At each end of a ball guide's carriage, 4 mm balls make a half turn from the loaded row to a return row 8 mm away, and this part is the inner wall of that turn. Its datum is the turn's centre on the carriage's flat end face: the ball centres run on a radius of 4 mm about it, inside a plastic cap with a way 4.4 mm wide, and the cap's material ends 5.7 mm below and 5 mm above the plane of the balls. The cap's seat for this part is 3.5 mm wide, 7.4 long and 2.4 deep; a recess at each end of the seat, 1.8 mm wide, 1.2 deep and 0.5 long, takes the vestige of a gate. The balls roll through in grease at about 125 mm/s and push only lightly, and 6,000 pieces are needed a year.

The inner side of a 4.4 mm way on a 4 mm radius lies at 1.8 mm, so the middle of the guide is a half-round of that radius. It leaves 0.2 mm to the balls. Its flat side lies on the carriage's end face, which closes the turn.

Moulded acetal slides well against steel balls and suits 6,000 small pieces. The flat side is the parting face, so the half-round has no parting line but at its two edges, where the balls enter and leave the turn; flash there must stay under 0.05 mm, against the 0.2 mm to the balls. The gate is on the end of a foot, beside the flat side, where the cap's recess leaves (7.4 + 2 × 0.5 - 7.5) / 2 = 0.45 mm for the vestige, which must stay under 0.4 mm.

A foot at each end, 1.4 mm long and 2.4 high, stands outside the balls' width and is pressed into the cap with 0.1 mm of interference. The feet are 0.6 mm higher than the half-round, for grip, and have 0.3 mm chamfers to start them. The whole is 7.5 mm long, within the cap's material.

The model, in FreeCAD:

```python
"""Turn guide, about the turn's centre: z points away from the carriage's end face, and y up from the plane of the balls."""

import FreeCAD as App
import Part
from FreeCAD import Vector

GUIDE_R = 1.8
GUIDE_L = 7.5
FOOT_L = 1.4
FOOT_H = 2.4

feet = []
for s in (-1, 1):
    y = s * (GUIDE_L - FOOT_L) / 2
    foot = Part.makeBox(2 * GUIDE_R, FOOT_L, FOOT_H, Vector(-GUIDE_R, y - FOOT_L / 2, 0))
    top_edges = [e for e in foot.Edges if e.CenterOfMass.z > FOOT_H - 0.01]
    feet.append(foot.makeChamfer(0.3, top_edges))

half_l = GUIDE_L / 2 - FOOT_L
start = Vector(GUIDE_R, -half_l, 0)
end = Vector(-GUIDE_R, -half_l, 0)
arc = Part.Arc(start, Vector(0, -half_l, GUIDE_R), end).toShape()
base = Part.LineSegment(end, start).toShape()
profile = Part.Face(Part.Wire([arc, base]))
guide = profile.extrude(Vector(0, 2 * half_l, 0))

result = guide.multiFuse(feet).removeSplitter()
Part.show(result)
```
